Design the clear cover for a multicolour status lamp at the tail of a small aircraft. Its light must be seen from behind and above. x runs aft, z up from the body's seam.

1. The window starts at x = 111 and lies between two cheeks 51 mm apart. The cover stands on a sill with its top at z = 1.5, which ends at x = 126.
2. The lamp sits at x = 112 on the centreline, facing up from z = 1.5.
3. A spring catch moves underneath, from x = 117.9 to 123.3 and y = -22 to 7. It rises to z = 5.7 and must stay free. Its fixed root block reaches to y = -23.8 and x = 125.8, with its top at z = 2.6.
4. Outdoor use in sunlight, 0 to 40 °C. No load beyond handling.
5. 2,500 a year; it is never removed.

Light has to leave upward and backward, so the cover is a clear hood: a roof, a rear wall and two sides, open in front and below. Polycarbonate is clear and tough enough for a tail that gets knocked; it must be a UV-stabilised grade, as the plain one yellows in sunlight. The open shape moulds without slides.

Walls are 1.5 mm. The hood is 50.9 mm wide at its foot, which leaves 0.05 mm a side for glue between the cheeks. It runs from x = 111.2 to 130, so the rear wall stands 4 mm behind the body and shows from the side too.

The roof falls from z = 10.8 to 5.6. The catch sets that slope: above its rear edge the inside of the roof is at about 5.9, just clear of 5.7. The sides lean in by 1° and the rear wall by 3° for release.

The part in build123d (millimetres):

```python
"""Tail lens."""

import math
from build123d import *

SIDES = (-1, 1)  # left, right
DRAFT = 1
LAND_DRAFT = 3
WALL = 1.5
TAIL_WINDOW = (111, 25.5)
TAIL_LENS, LENS_WALL = [(130, 5.6), (111.2, 10.8)], 1.5


def tan(degrees):
    return math.tan(math.radians(degrees))


def facet(a, b, c, inside):
    """The plane through three points, facing away from a point inside the body."""
    a = Vector(a)
    normal = (Vector(b) - a).cross(Vector(c) - a).normalized()
    return Plane(a, z_dir=normal if normal.dot(a - Vector(inside)) > 0 else -normal)


def mirrored(a, b, c, inside):
    return [facet(*[(x, s * y, z) for x, y, z in (a, b, c)], inside) for s in SIDES]


def trim(planes, wall=0):
    for plane in planes:
        split(bisect_by=plane.offset(-wall), keep=Keep.BOTTOM)


def block(xs, ys, zs, mode=Mode.ADD):
    with Locations((sum(xs) / 2, sum(ys) / 2, sum(zs) / 2)):
        Box(abs(xs[1] - xs[0]), abs(ys[1] - ys[0]), abs(zs[1] - zs[0]), mode=mode)


def tail_lens_body(wall):
    (x1, z1), (x0, z0) = TAIL_LENS
    with BuildPart() as part:
        block((x0 - wall, x1 + 1), (-TAIL_WINDOW[1] - 1, TAIL_WINDOW[1] + 1), (WALL - wall, z0 + 1))
        inside = (x0 + 5, 0, WALL + 1)
        trim([facet((x0, 0, z0), (x1, -1, z1), (x1, 1, z1), inside), Plane((x1, 0, WALL), z_dir=(1, 0, tan(LAND_DRAFT)))], wall)
        trim(mirrored((0, TAIL_WINDOW[1] - 0.05, WALL), (1, TAIL_WINDOW[1] - 0.05, WALL), (0, TAIL_WINDOW[1] - 0.05 - tan(DRAFT), WALL + 1), inside), wall)
        if not wall:
            trim([Plane((x0, 0, WALL), z_dir=(-1, 0, tan(DRAFT)))])
    return part.part


with BuildPart() as lens:
    add(tail_lens_body(0))
    add(tail_lens_body(LENS_WALL), mode=Mode.SUBTRACT)

result = lens.part
```
